A tracked mower carries each track on a beam whose inner wall stands 51 mm outside the body. Near the beam's front end a rib must bridge that gap and also anchor the M10 screw that sets the inner end of the idler axle. Take x outward from the body side and z up from the ground. The screw runs fore and aft at x 38, z 103 and pushes with up to 1,250 N. The beam's wall is flat from z 75 to 131. Behind the 2.5 mm body side a frame rail lies from z 290 to 330. Above about z 225 the moving track comes within 19 mm of the body. The track also carries 840 N of weight, 94 mm out. The rib shares this with two 60 × 40 mm tube stubs that join beam and body; the front stub starts 10 mm to the rear of the rib, and a post inside the body ties it to the frame rail. Mud and water are constant; 1,600 are needed a year.

One flat plate can do both jobs: join beam to body, and act as the lug for the screw. I laser-cut it from 4 mm S235.

Its outer edge runs from z 84 to 128, on the flat of the beam's wall and below its bend. From there the rib narrows to about 12 mm at z 195 and 4 mm at z 312. This takes the rib's share of the weight up to the level of the frame rail, and leaves about 10 mm beside the track where it passes. A 30 mm radius eases the change of slope.

The 12 mm hole gives the M10 screw room to be adjusted. Its push bends the plate between body and beam: 1,250 × 38 × 13 / 51 = 12 N m. Across the hole 54 mm of plate remains, so the stress is about 84 MPa, well below the 235 MPa yield.

CAD program (FreeCAD, mm):

```python
"""Beam rib."""

import FreeCAD as App
import Part
from FreeCAD import Vector

BODY_X = 302
TRACK_X = 396
BAND_T = 14
LUG_H = 15
RUN_Z = LUG_H + BAND_T
IDLER_R = 74
AXLE_Z = RUN_Z + IDLER_R
BEAM_W = 86
BEAM_IN = TRACK_X - BEAM_W / 2
RIB_T = 4
STUB_L = BEAM_IN - BODY_X
SPACER_L = 7
EYE_W = 12
TENSION_IN_X = TRACK_X - (BEAM_W / 2 + SPACER_L + EYE_W / 2)  # inner tension screw, from the machine's middle
TENSION_HOLE = 12  # for the inner screw, whose lug is the rib

# (x, z, corner radius)
corners = [
    (0, 84, 0),
    (STUB_L, 84, 0),
    (STUB_L, 128, 4),
    (11, 195, 30),
    (4, 312, 2),
    (0, 312, 0),
]

points = [Vector(x, -RIB_T / 2, z) for x, z, radius in corners]
profile = Part.Face(Part.makePolygon(points + points[:1]))
rib = profile.extrude(Vector(0, RIB_T, 0))

for x, z, radius in corners:
    if radius:
        corner = Vector(x, 0, z)
        edges = [e for e in rib.Edges if e.CenterOfMass.distanceToPoint(corner) < 0.001]
        rib = rib.makeFillet(radius, edges)

hole = Part.makeCylinder(
    TENSION_HOLE / 2, RIB_T, Vector(TENSION_IN_X - BODY_X, -RIB_T / 2, AXLE_Z), Vector(0, 1, 0)
)
rib = rib.cut(hole)

result = rib
Part.show(result)
```
